This plate carries 2.4 kg of drive electronics in a fan-cooled hull and draws heat from the motor controller. In mm, x rearward and y from the middle plane: a bulkhead ends at x 62.5, the flat belly at 545, and gearboxes leave y ±126; it rests on M8 bosses at (199, ±98) and (533, ±70), and two M6 pillars stand on it at (322, ±30). Screws are M4, at ±80, ±71 about the controller (428, 0) and at these x offsets about the rest: contactor (255, -72) ±35, main fuse (137, -78) ±43, control fuse (195, -45) ±23, charge fuse (125, 9) ±23, converter (140, 60) ±43, resistor (255, -18) ±31, receiver (140, -20) ±31; a board at (262, 50) has M3 at ±45, ±35; 100 a year.

The controller's heat decides the material. Aluminium 5052-H32 conducts it far better than steel, and the plate is left bare so that no coating lies between it and the controller's foot.

It is 460 x 216 x 6 mm, from x 85 to 545. That leaves 18 mm to each gearbox and 22.5 mm to the bulkhead for air and leads.

At 6 mm, an M4 screw has one and a half diameters of thread, so the units screw straight into the plate and no nuts are needed beneath it. There are 18 M4 and four M3 threads, four 9 mm holes for the belly bosses and two 6.6 mm holes for the pillars' screws.

The outline and holes are laser cut, and the threads are then drilled and tapped.

The part in CadQuery (millimetres):

```python
"""Equipment deck. Aluminium, as the controller's heat sink"""

import cadquery as cq

SIDES = (-1, 1)
CLEAR = {3: 3.2, 4: 4.5, 5: 5.5, 6: 6.6, 8: 9, 10: 11, 16: 16.5}
DECK_FRONT, DECK_REAR, DECK_Y, DECK_T = 85, 545, 108, 6
BELLY_THREAD = 8
DECK_BOSSES = [(x, side * y) for x, y in ((199, 98), (533, 70)) for side in SIDES]
DECK_UNITS = {  # middle, and screw holes from it
    "Controller": ((428, 0), [(x, y) for x in (-80, 80) for y in (-71, 71)]),
    "Contactor": ((255, -72), [(-35, 0), (35, 0)]),
    "Fuse": ((137, -78), [(-43, 0), (43, 0)]),
    "Control fuse": ((195, -45), [(-23, 0), (23, 0)]),
    "Charge fuse": ((125, 9), [(-23, 0), (23, 0)]),
    "Converter": ((140, 60), [(-43, 0), (43, 0)]),
    "Precharge resistor": ((255, -18), [(-31, 0), (31, 0)]),
    "Receiver": ((140, -20), [(-31, 0), (31, 0)]),
}
CABLE_BAR_X = 322
PILLAR_Y = 30
PILLAR_THREAD = 6
BOARD_AT = (262, 50)
BOARD_L = 100
BOARD_W = 80
BOARD_EDGE = 5
BOARD_HOLES = [(x * (BOARD_L / 2 - BOARD_EDGE), y * (BOARD_W / 2 - BOARD_EDGE)) for x in SIDES for y in SIDES]


def plus(a, b):
    return tuple(u + v for u, v in zip(a, b))


def holes(d, points):
    """Round holes through the deck."""
    return cq.Workplane("XY").pushPoints(points).circle(d / 2).extrude(DECK_T)


def deck_threads():
    """Size and places of the tapped holes in the deck."""
    return {4: [plus(at, hole) for at, screws in DECK_UNITS.values() for hole in screws], 3: [plus(BOARD_AT, hole) for hole in BOARD_HOLES]}


deck = (
    cq.Workplane("XY", origin=(DECK_FRONT, 0, 0))
    .box(DECK_REAR - DECK_FRONT, 2 * DECK_Y, DECK_T, centered=(False, True, False))
    .edges("|Z")
    .fillet(6)
    .cut(holes(CLEAR[BELLY_THREAD], DECK_BOSSES))
    .cut(holes(CLEAR[PILLAR_THREAD], [(CABLE_BAR_X, side * PILLAR_Y) for side in SIDES]))
)
for size, points in deck_threads().items():
    deck = deck.cut(holes(size, points))

result = deck
```
